This plate is the floor of a hexacopter's centre and carries the payload. A second plate is tied to it 30 mm above. Datum: frame centre, nose towards +y.

- Six arm clamps sit on top, 98.5 mm from the centre, every 60 degrees from +x. Each has four M3 screws, 28 mm apart radially and 32 mm across, and a round-ended pilot 32 mm (radial) by 10 mm, 3 mm high.
- M3 spacers at (±57, 0) and (±10, −129).
- Two upright 2 mm camera plates at x = ±10.65, with square-cornered tenons 6 mm long at y = 102.75 and 115.25.
- Flight controller at the centre and video transmitter at (0, −78), each on M3 squares of 20 to 30.5 mm.
- 25 mm straps, and cables passing down from the plate above, through its 8 × 32 mm centre slot and its 22 mm holes at (±49, −42).
- Payload up to 74 N at rest; each arm brings up to 13 N m, at twice the thrust of hover.
- Stay within 150 mm of the centre. Low mass matters.
- 150 a year.

The load is spread over six clamps, and the plate above shares the arms' bending, so 2 mm phenolic laminate is enough to start from. It is routed, since everything is a flat outline.

Each clamp pilot gets a 32.1 × 10.1 mm slot, which places the clamp and sets its direction; the 3.2 mm screw holes only have to clear. The camera slots are 2.25 mm wide and have cross reliefs at both ends, because a round cutter can't leave the square corners that the tenons need.

Diagonal 3.2 mm slots cover every electronics square from 20 to 30.5 mm. Two 27 mm holes and a 9 × 40 mm slot pass cables, and two large windows save mass.

Four 6 × 31 mm slots take the straps. Their outer ends leave only 3.3 mm to the plate's edge. That is the weakest place. At twice the thrust of hover the payload pulls with 2 × 74 = 148 N, so it needs a proof load of 1.25 × 148 = 185 N.

The part in build123d (millimetres):

```python
"""Bottom plate."""

import math
from build123d import *

ARM_ANGLES = range(0, 360, 60)
PLATE_T = 2
M3_CLEAR = 3.2
HUB_R, HUB_END_W, HUB_CORNER_R = 121, 36, 1.5
WAIST, FLANK_ANGLE, WAIST_FILLET = 102, 18, 30
SHOULDER_Y = 113.5
TAB_W, NOSE_Y, NOSE_CORNER_R = 60, 123.5, 2
TAIL_ROOT_W, TAIL_W, TAIL_Y, TAIL_CHAMFER = 62, 57.5, -133.5, 3
NOTCH_X, NOTCH_Y = 35.5, 110  # a notch lies between each tab and the shoulder beside it
ROOT_R = 98.5
ROOT_SCREWS_ALONG, CLAMP_SCREWS_ACROSS = 28, 32
STACK, SMALL_STACK = 30.5, 20  # flight controller and video transmitter squares; 25.5 lies between them
ROW_Y = 42  # of the strap slots and the cable holes
SIDE_SLOT, SIDE_SLOT_X = (6, 31), 79
CROSS_X = 57
TAIL_SPACER = (10, -129)
VIDEO_Y = -78
VENT, VENT_R, VENT_ANGLE, VENT_X, VENT_CORNER_R = (27, 36), 65.5, 30, 72, 3
DROP_SLOT, DROP_HOLE_D, DROP_HOLE_X = (9, 40), 27, 51  # under the top plate's centre slot and rear cable holes
CAMERA_GAP, CAMERA_Y = 19.3, 109
TENON_L, TENON_PITCH = 6, 12.5
TENON_PLAY = 0.25
RELIEF_W, RELIEF_L = 1.6, 4.2
PILOT = (32, 10)
PILOT_PLAY = 0.1


def turned(x, y, angle):
    c, s = math.cos(math.radians(angle)), math.sin(math.radians(angle))
    return x * c - y * s, x * s + y * c


def pair(x, y):
    return [(x, y), (-x, y)]


def four(x, y):
    return [(x, y), (-x, y), (-x, -y), (x, -y)]


CLAMP_SCREWS = four(ROOT_SCREWS_ALONG / 2, CLAMP_SCREWS_ACROSS / 2)
ROOT_SCREWS = [turned(ROOT_R + x, y, a) for a in ARM_ANGLES for x, y in CLAMP_SCREWS]
SPACERS = pair(CROSS_X, 0) + pair(*TAIL_SPACER)
CHEEKS = pair((CAMERA_GAP + PLATE_T) / 2, CAMERA_Y)
MORTISES = [(x, y + k * TENON_PITCH / 2) for x, y in CHEEKS for k in (-1, 1)]


def corners_at(sketch, points):
    return [min(sketch.vertices(), key=lambda v: math.dist((v.X, v.Y), p)) for p in points]


def hub_outline():
    """Six arm ends with hollow flanks between them, and a notched tab at nose and tail."""
    flank, half = math.tan(math.radians(FLANK_ANGLE)), math.radians(30)
    run = (HUB_R * math.cos(half) + HUB_END_W / 2 * math.sin(half) - WAIST) / (math.cos(half) - flank * math.sin(half))
    hollow = (HUB_R - run, HUB_END_W / 2 + run * flank)
    hollows = [hollow, turned(hollow[0], -hollow[1], 60)]
    ends = [(HUB_R, HUB_END_W / 2), turned(HUB_R, -HUB_END_W / 2, 60)]
    shoulder = [(2 * (HUB_R - SHOULDER_Y * math.cos(half)), SHOULDER_Y), (NOTCH_X, SHOULDER_Y)]
    quarter = [ends[0], *hollows, ends[1], *shoulder, (NOTCH_X, NOTCH_Y)]
    tail = [(TAIL_W / 2, TAIL_Y), (TAIL_ROOT_W / 2, -NOTCH_Y)]
    right = [*tail, *[(x, -y) for x, y in reversed(quarter)], *quarter, (TAB_W / 2, NOTCH_Y), (TAB_W / 2, NOSE_Y)]
    with BuildSketch() as outline:
        Polygon(*right, *[(-x, y) for x, y in reversed(right)], align=None)
        for tab_x, y in ((TAB_W / 2, NOTCH_Y), (TAIL_ROOT_W / 2, -NOTCH_Y)):
            with Locations(*pair((tab_x + NOTCH_X) / 2, y)):
                Circle((NOTCH_X - tab_x) / 2, mode=Mode.SUBTRACT)
        fillet(corners_at(outline, [p for point in hollows for p in four(*point)]), WAIST_FILLET)
        fillet(corners_at(outline, [p for point in ends + shoulder for p in four(*point)]), HUB_CORNER_R)
        fillet(corners_at(outline, pair(TAB_W / 2, NOSE_Y)), NOSE_CORNER_R)
        chamfer(corners_at(outline, pair(*tail[0])), TAIL_CHAMFER)
    return outline.sketch


def long_slot(size):
    with BuildSketch() as slot:
        SlotOverall(size[1], size[0], rotation=90)
    return slot.sketch


def screw_slot(start, end):
    """A slot for an M3 screw along x, between two distances from the origin."""
    with BuildSketch() as slot:
        with Locations(((start + end) / 2, 0)):
            SlotCenterToCenter(end - start, M3_CLEAR)
    return slot.sketch


def mortise():
    """The slot for a camera plate's tenon, relieved at both ends for its square corners."""
    with BuildSketch() as slot:
        Rectangle(PLATE_T + TENON_PLAY, TENON_L + TENON_PLAY)
        with GridLocations(0, TENON_L + TENON_PLAY - RELIEF_W, 1, 2):
            SlotOverall(RELIEF_L, RELIEF_W)
    return slot.sketch


def vents():
    """The two windows of the bottom plate behind the front arms."""
    with BuildSketch() as windows:
        with PolarLocations(VENT_R, 2, VENT_ANGLE, 180 - 2 * VENT_ANGLE, endpoint=True):
            Rectangle(*VENT)
        Rectangle(2 * VENT_X, 2 * HUB_R, mode=Mode.INTERSECT)
        fillet(windows.vertices(), VENT_CORNER_R)
    return windows.sketch


def stack_slot():
    return screw_slot(SMALL_STACK / math.sqrt(2), STACK / math.sqrt(2))


def pilot_outline(play=0):
    """A lower root clamp's pilot; with play, its slot in the bottom plate."""
    with BuildSketch() as outline:
        SlotOverall(PILOT[0] + play, PILOT[1] + play)
    return outline.sketch


def centre_plate():
    """What the top and the bottom plate have in common."""
    with BuildSketch() as plate:
        add(hub_outline())
        with Locations(*ROOT_SCREWS, *SPACERS):
            Circle(M3_CLEAR / 2, mode=Mode.SUBTRACT)
        with Locations(*four(SIDE_SLOT_X, ROW_Y)):
            add(long_slot(SIDE_SLOT), mode=Mode.SUBTRACT)
        with Locations(*MORTISES):
            add(mortise(), mode=Mode.SUBTRACT)
    return plate.sketch


with BuildPart() as plate:
    extrude(centre_plate(), PLATE_T)
    with BuildSketch():
        add(long_slot(DROP_SLOT))
        add(vents())
        with PolarLocations(ROOT_R, len(ARM_ANGLES)):
            add(pilot_outline(PILOT_PLAY))
        with Locations(*pair(DROP_HOLE_X, -ROW_Y)):
            Circle(DROP_HOLE_D / 2)
        with Locations((0, 0), (0, VIDEO_Y)), PolarLocations(0, 4, 45):  # flight controller and video transmitter
            add(stack_slot())
    extrude(amount=PLATE_T, mode=Mode.SUBTRACT)

result = plate.part
```
